- The wipe-clean face of a controller's keypad: eight keys that can be felt, with openings for lamps, display and controls.
- Datum: the keypad's middle, x right, z up.
- It is glued to a flat steel plate of 208 x 129 mm with 12 mm corner notches. M4 screws pass through both at (±86, 38).
- Switch stems, 7 mm across, stand 0.5 mm proud of the plate at x = -55, -31, -7 and 17, z = -4.5 and -23. They move 0.3 mm at 1.3 N; the whole key should need 2 to 4 N.
- A clear lens of 88 x 22 mm is glued behind this part at (-19.5, 25).
- 3 mm lamps: x = 41; z = 30, 0.5, -8, -16.5 and -25.
- Slide knob sweeping 8 x 4 mm at (-43, -40.5); trimmer at (7, -41.5); D-sub 9 socket, 30.8 x 12.8 mm, at (61, -40).
- Cleaned with a cloth damp with alcohol; 0 to 40 °C.
- 1,500 a year.

Separate buttons would leave gaps that collect dirt, so one 0.175 mm PET film covers all eight switches. PET withstands alcohol, but at 0.28 mm it is too stiff under a finger. Taken as a plate of 17.4 x 13.4 mm held all round (E = 4,000 N/mm²), the film of a key that rises 0.7 mm then needs about 3.6 N at its middle, for bending alone, to sink the 0.5 mm that works the switch. With the switch's 1.3 N that makes at least 4.9 N, which is 0.9 N over the limit. At 0.175 mm the share of bending falls with the cube of the thickness to 0.9 N, and the whole key needs at least 2.2 N. But film that sinks by nearly three times its thickness also stretches: if it were flat and held fast at its edge, this would add about 3.2 N and break the limit again. The keys therefore rise only 0.6 mm, so that the film need sink only 0.4 mm. Bending then takes 0.7 N, and the stretch of a flat film, which falls with the cube of the sinking, about 1.7 N. By these sums the whole key needs 2.0 N without stretch and 3.7 N with all of it. The embossed walls add some stiffness too, but they also yield inward and so relieve the stretch, by how much no simple sum tells. Sample keys of 0.175 and 0.125 mm film must therefore be pressed on a force gauge before the film is ordered, and a thickness chosen that needs 2 to 4 N.

The keys are embossed hot, and the windows and outline are then die-cut. Each key is 16 x 12 mm on top and rises 0.6 mm. The stem's tip stands 0.5 mm proud, so 0.1 mm of air keeps the film from holding a switch down. Should a stem stand 0.2 mm too high, it lifts the film by 0.1 mm, which presses back with about 0.2 N, far less than the switch's 1.3 N. A press takes up this gap and the 0.3 mm stroke, and the key's roof is then still 0.2 mm above the plate.

The key walls slope at 45°, so a cloth reaches their feet and the film is not drawn over a sharp step. At least 5 mm of flat film remains between keys for the adhesive.

The display window is 82 x 16 mm, which leaves a 3 mm glued border round the lens. Window corners have a 1 mm radius, since a sharp corner would start a tear.

CAD program (CadQuery, mm):

```python
"""Overlay.

X points right, Y up and Z out from the glued back. The origin lies 67 mm
below the keypad's middle, so Y here is the brief's z + 67.
"""

import cadquery as cq

CLEAR3 = 3.4
CLEAR4 = 4.5
PLATE_Z = 67
KEYPAD_W, KEYPAD_H, NOTCH = 208, 129, 12
FILM, EMBOSS = 0.175, 0.6  # thicker film or higher keys take too much force
FACE_SCREWS = [(-86, 105), (86, 105)]
KEYS = [(-55 + 24 * i, z) for z in (62.5, 44) for i in range(4)]
KEY = (16, 12, 3)
LAMPS = [(41, z) for z in (97, *(67.5 - 8.5 * i for i in range(4)))]
DISPLAY = (-19.5, 92)
WINDOW = (82, 16)
MODE = (-43, 26.5)
MODE_SLOT = (10, 5)
CONTRAST = (7, 25.5)
SERIAL = (61, 27)
SERIAL_WINDOW = (34, 15)


def rounded_rects(points, w, h, r):
    return cq.Workplane("XY").pushPoints(points).rect(w - 2 * r, h - 2 * r).offset2D(r)


def keypad_film(display):
    film = cq.Workplane("XY").center(0, PLATE_Z).rect(KEYPAD_W, KEYPAD_H).extrude(FILM)
    corners = [
        (x, PLATE_Z + y)
        for x in (-KEYPAD_W / 2, KEYPAD_W / 2)
        for y in (-KEYPAD_H / 2, KEYPAD_H / 2)
    ]
    film = film.cut(rounded_rects(corners, 2 * NOTCH, 2 * NOTCH, 4).extrude(FILM))
    for at, size in ((DISPLAY, display), (MODE, MODE_SLOT), (SERIAL, SERIAL_WINDOW)):
        film = film.cut(rounded_rects([at], *size, 1).extrude(FILM))
    for points, diameter in ((FACE_SCREWS, CLEAR4), ([*LAMPS, CONTRAST], CLEAR3)):
        film = film.cut(
            cq.Workplane("XY").pushPoints(points).circle(diameter / 2).extrude(FILM)
        )
    return film


def key_pillows():
    w, h, r = KEY
    return rounded_rects(
        KEYS, w + 2 * EMBOSS, h + 2 * EMBOSS, r + EMBOSS
    ).extrude(EMBOSS, taper=45)


overlay = (
    keypad_film(WINDOW)
    .union(key_pillows().translate((0, 0, FILM)))
    .cut(key_pillows())
)

result = overlay
```
